Two tail panels of an unmanned aircraft lean together like a roof, each sloping down at 37.5 degrees, and their front spars must be joined permanently at the ridge; two joints are needed a year. Each spar is a box, 12.6 mm wide and 37.6 mm high inside, that ends 36.2 mm from the ridge point and is free inside for at least 200 mm. The joint carries up to 70 N m in the plane of the roof's slope lines and stays inside a closed fairing.

The moment lies in one plane, so a flat plate standing on edge takes it with its full depth. A shallow V is laser cut from 12 mm 6061-T6, with no bend or weld at the ridge. In plate this thick a laser's edge strays by some 0.3 mm, too much for the glue line, so the legs' long edges are cut 0.5 mm proud and milled to size.

Each leg is 37.4 mm deep, which leaves 0.1 mm of glue above and below, and 0.3 mm on each face. It reaches 150 mm into its spar, about four times its depth, so the moment enters over a long bond.

Four 20 mm holes in each leg take out some 80 g in all, where the metal near mid-depth does little. At a hole the section modulus is still 2370 mm³, so 70 N m gives 30 MPa. The first hole is centred 60 mm from the ridge, which leaves the corner solid.

CAD program (OpenSCAD, mm):

```openscad
// Front apex joiner. It is drawn lying flat: the origin is at the ridge point, y points up and z runs through the plate.

$fn = 96;
eps = 0.01;

BOND = 0.1;  // glue line
BOOM_X = 1000;
TAIL_SLOPE = 37.5;
TAIL_REACH = BOOM_X / cos(TAIL_SLOPE);  // along the slope, from the axis of the boom that carries a panel's lower end to the ridge point
TAIL_SPAN = 1188;
TAIL_STUB = (TAIL_REACH - TAIL_SPAN) / 2;
TAIL_SPAR = [15, 40, 1.2];
TANG_T = 12;
APEX_REACH = 150;

// Round holes through the plate.
module holes(points, d) {
    for (p = points)
        translate([p[0], p[1], -eps])
            cylinder(d = d, h = TANG_T + 2 * eps);
}

function polar(r, degrees) = [r * cos(degrees), r * sin(degrees)];

// Half the height of what is bonded into that spar.
function spar_room(section) = section[1] / 2 - section[2] - BOND;

section = TAIL_SPAR;
reach = APEX_REACH;
lightening = [60 : 35 : 165];

end = polar(TAIL_STUB + reach, -TAIL_SLOPE);
x = end[0];
y = end[1];
up = spar_room(section) / cos(TAIL_SLOPE);
lean = polar(spar_room(section), 90 - TAIL_SLOPE);

difference() {
    linear_extrude(height = TANG_T)
        polygon([
            [0, up],
            [-x - lean[0], y + lean[1]],
            [-x + lean[0], y - lean[1]],
            [0, -up],
            [x - lean[0], y - lean[1]],
            [x + lean[0], y + lean[1]]
        ]);
    for (along = lightening)
        holes([polar(along, -TAIL_SLOPE), polar(along, 180 + TAIL_SLOPE)], 20);
}
```
